This screw turns a rotating nut's motion into a 50.8 mm stroke and carries 910 N in service, 2,000 N and 1.9 N m in a stall, without turning itself. Measured back from its front face, which clamps a stop washer, the 32 mm long greased plastic nut begins at 20.5 mm with the rod in and at 71.3 mm with it out; its thread is right-handed Acme with 2.54 mm lead, 7 mm bore and 10 mm outer diameter, and the passages are 11.5 mm wide. At the front a plunger's stud enters 10.5 mm, first 3 mm of 6.28 mm pilot and then an M6 thread, tightened to 4 N m; the shop cannot roll threads, the actuator works dry and indoors, and 5,000 are needed a year.

Type 303 stainless resists rust where the screw leaves the housing, and it cuts well, which matters because the thread must be chased. The flanks are then polished to spare the plastic nut.

The bar is 9.525 mm, standard 3/8 inch. The nut needs 32 + 50.8 = 82.8 mm of thread, and 83 mm is cut. In front of it a 4 mm groove, 6.3 mm across, gives the tool its run-out. That is the weakest section: 2,000 / 31.2 mm² = 64 MPa. The stall's 1.9 N m adds a shear of 16 x 1,900 / (π x 6.3³) = 39 MPa, and together they count as √(64² + 3 x 39²) = 93 MPa, under half of the 200 MPa or so at which even soft 303 yields.

The front 17 mm stay plain and hold the socket. It has a 6.3 mm pilot bore, 4 mm deep, then M6 to 12.5 mm and drill depth to 14.5 mm. The pilot keeps plunger and screw in line, which the short thread alone would not. With the rod in, the plain head stops 3.5 mm short of the nut, whose bore it could not enter.

The overall length is 104 mm, and the rear end is chamfered down to the root to find the nut.

The part in CadQuery (millimetres):

```python
"""Lead screw. z = 0 is its front end; the groove crosses +x at its rear end."""

import math
import cadquery as cq

SCREW_D, LEAD, ACME_ANGLE = 9.525, 2.54, 29
SCREW_ROOT = 6.5
ACME_FLAT = 0.85  # width of the groove's floor
SCREW_L, SCREW_HEAD_L = 104, 17
RUN_OUT_D, RUN_OUT_L = 6.3, 4
STUD_D = 6
STUD_PITCH = 1
SOCKET_D, SOCKET_L, SOCKET_EDGE = 6.3, 4, 0.3
SOCKET_TAP_L, SOCKET_DRILL_L = 12.5, 14.5


def tan(degrees):
    return math.tan(math.radians(degrees))


def half_section(*corners):
    """A section through the axis from (radius, z) corners."""
    return cq.Workplane("XZ").polyline(corners).close()


def acme_turns(floor_d, mouth_d, count):
    """Right-hand turns of an Acme groove, starting on +x at z = 0."""
    floor, mouth = ACME_FLAT / 2, ACME_FLAT / 2 + abs(mouth_d - floor_d) / 2 * tan(ACME_ANGLE / 2)
    groove = half_section((floor_d / 2, -floor), (mouth_d / 2, -mouth), (mouth_d / 2, mouth), (floor_d / 2, floor))
    path = cq.Wire.assembleEdges([
        cq.Wire.makeHelix(LEAD, LEAD, floor_d / 2, center=cq.Vector(0, 0, k * LEAD)).Edges()[0]
        for k in range(count)
    ])
    return groove.sweep(path, isFrenet=True, transition="transformed", clean=False)


crest, root, neck = SCREW_D / 2, RUN_OUT_D / 2, -SCREW_HEAD_L - RUN_OUT_L
socket, tapped, drill = SOCKET_D / 2, STUD_D / 2, (STUD_D - STUD_PITCH) / 2
screw = half_section((0, -SCREW_L), (root, -SCREW_L), (crest, crest - root - SCREW_L), (crest, neck), (root, neck), (root, -SCREW_HEAD_L),
                     (crest, -SCREW_HEAD_L), (crest, -SOCKET_EDGE), (crest - SOCKET_EDGE, 0), (socket + SOCKET_EDGE, 0), (socket, -SOCKET_EDGE),
                     (socket, -SOCKET_L), (tapped, -SOCKET_L), (tapped, -SOCKET_TAP_L), (drill, -SOCKET_TAP_L), (drill, -SOCKET_DRILL_L),
                     (0, -SOCKET_DRILL_L - drill * tan(20))).revolve(360, (0, 0, 0), (0, 1, 0))

# the thread is chased and polished, not rolled
turns = acme_turns(SCREW_ROOT, SCREW_D + 0.4, 1 + math.ceil((SCREW_L + neck + ACME_FLAT) / LEAD))
result = screw.cut(turns.translate((0, 0, -LEAD - SCREW_L)), clean=False)
```
